- Housing for the left gathering belt of a vegetable harvester. It holds the tops and feet of two upright roller axles.
- Datum: rear lower corner of the wall's outer face; x forward, height up, depth toward the crop.
- Roller axes at x = 25 and 192, both 17.5 deep. The rollers are 25 mm across, with a 1 mm belt from 23 to 137 mm high.
- Each axle ends in a block above and below, with M4 threads 16 mm to either side of the axis. The blocks' outer faces are 147 mm apart.
- The front axle must move 2 mm either way along x for tension.
- A 9 mm wide toothed belt leaves the rear roller rearward and 31° outward, so it crosses the wall's line, centred 17 mm up.
- Belt pull 38 N at stall, shared between top and foot.
- Soil and wet leaves get behind the belt.
- 20 a year.

The axles need a stiff top and foot at a fixed distance, and the belt needs a back. A channel folded from one sheet gives all three. I use 1.5 mm 5052-H32, which bends well at an inside radius of 1.5 mm. The channel is 150 mm high outside, so the 147 mm over the blocks just fits between its flanges.

The wall is 215 mm long and the flanges are 34 mm deep, which covers the belt's 31 mm. Behind the belt, 2.5 mm stays free. Three windows of 36 × 102 mm take about 45 g out of the wall and let soil fall out.

Both flanges have round holes for the rear blocks and slots for the front ones, so the belt is tensioned by sliding the axle. At the rear edge, an opening 12 mm high lets the 9 mm toothed belt out. Every cut is made in the flat, before the two folds.

The model, in CadQuery:

```python
"""Near (left) side frame. x runs forward along the wall, z up. It is drawn with its flanges toward +y and mirrored at the end, so depth runs toward -y."""

import cadquery as cq

CLEAR = {3: 3.4, 4: 4.5, 5: 5.5, 6: 6.2}
TOOTHED_W = 9
BASE_Z = 48
SIDE_L, SIDE_H, SIDE_FLANGE, SIDE_T = 215, 150, 34, 1.5
WINDOW_W, WINDOW_H, WINDOW_PITCH = 36, 102, 62
SIDE_ROLLERS = (25, 192)
SIDE_ROLLER_IN = 17.5
SIDE_TENSION = 2
BLOCK_BOLTS = 16
SIDE_DRIVE_Z = 65

inside = (
    cq.Workplane("XY", origin=(0, SIDE_T, SIDE_T))
    .box(SIDE_L, SIDE_FLANGE - SIDE_T, SIDE_H - 2 * SIDE_T, centered=False)
    .edges("|X and <Y")
    .fillet(SIDE_T)
)
windows = (
    cq.Workplane("XZ", origin=(SIDE_L / 2, 0, SIDE_H / 2))
    .rarray(WINDOW_PITCH, 1, 3, 1)
    .rect(WINDOW_W, WINDOW_H)
    .extrude(-SIDE_T)
    .edges("|Y")
    .fillet(1)
)
# the toothed belt comes out here
belt_exit = (
    cq.Workplane("XZ", origin=(0, 0, SIDE_DRIVE_Z - BASE_Z))
    .rect(2 * SIDE_ROLLERS[0], TOOTHED_W + 3)
    .extrude(-SIDE_T)
    .edges("|Y")
    .fillet(2)
)
bolt_holes = (
    cq.Workplane("XY")
    .pushPoints([(SIDE_ROLLERS[0] + way * BLOCK_BOLTS, SIDE_ROLLER_IN) for way in (-1, 1)])
    .circle(CLEAR[4] / 2)
    .extrude(SIDE_H)
)
tension_slots = (
    cq.Workplane("XY")
    .pushPoints([(SIDE_ROLLERS[1] + way * BLOCK_BOLTS, SIDE_ROLLER_IN) for way in (-1, 1)])
    .slot2D(2 * SIDE_TENSION + CLEAR[4], CLEAR[4])
    .extrude(SIDE_H)
)

frame = (
    cq.Workplane("XY")
    .box(SIDE_L, SIDE_FLANGE, SIDE_H, centered=False)
    .edges("|X and <Y")
    .fillet(2 * SIDE_T)
    .cut(inside)
    .cut(windows)
    .cut(belt_exit)
    .cut(bolt_holes)
    .cut(tension_slots)
)

result = frame.mirror("XZ")
```
